The visible forearm of a desktop robot arm has to carry a wrist and a 100 g load, and pass on the roll drive's stall torque of 1.08 N m. A plug sits in each end, with a body 18.15 mm across reaching 11 mm in and a rim 20 mm across and 1 mm thick outside; the rims' inner faces are 95.5 mm apart, and each plug has an M4 thread right across it, 7.5 mm from that face, for the screws that hold the parts together. Handled by pupils in dry classrooms, it should be light and keep a clean surface; 1,000 a year are required.

A round tube is stiff in torsion for its weight. This one is 6063-T6, 20 mm outside to run flush with the plugs' rims, with a 1 mm wall. It weighs about 15 g.

Stock bore is not close enough to centre the plugs, so each end is bored to 18.2 mm for 12 mm, with a 0.3 mm lead-in. That gives 0.05 mm of play on the plug and 1 mm of spare depth. Facing both ends sets the length at 95.5 mm.

Opposite 4.2 mm holes, 7.5 mm from each end, pass the M4 screws. If a single screw takes the whole stall torque, it presses with 1.08 / 0.0095 = 114 N on a wall 0.9 mm thick, or 32 MPa. The outside is polished for handling.

CAD program (FreeCAD, mm):

```python
"""Tube."""

import FreeCAD as App
import Part
from FreeCAD import Vector

M4_CLOSE = 4.2
LEAD_IN = 0.3
TUBE_D, TUBE_WALL, TUBE_L, TUBE_SEAT_D = 20, 1, 95.5, 18.2
PLUG_L = 12
PLUG_RIM = 1
RADIAL_AT = 8.5
TUBE_HOLES = [RADIAL_AT - PLUG_RIM, TUBE_L + PLUG_RIM - RADIAL_AT]
TUBE_SEAT_L = PLUG_L


def turned(*profile):
    """The half section (radius, z) of a round piece."""
    points = [Vector(r, 0, z) for r, z in profile]
    return Part.Face(Part.makePolygon(points + points[:1]))


def make_tube():
    outer, inner, seat = TUBE_D / 2, TUBE_D / 2 - TUBE_WALL, TUBE_SEAT_D / 2
    end = [(inner, TUBE_SEAT_L), (seat, TUBE_SEAT_L), (seat, LEAD_IN), (seat + LEAD_IN, 0), (outer, 0)]
    section = turned(*end, *[(r, TUBE_L - z) for r, z in reversed(end)])
    tube = section.revolve(Vector(0, 0, 0), Vector(0, 0, 1), 360)
    for z in TUBE_HOLES:
        tube = tube.cut(Part.makeCylinder(M4_CLOSE / 2, 2 * TUBE_D, Vector(-TUBE_D, 0, z), Vector(1, 0, 0)))
    return tube


result = make_tube()
Part.show(result)
```
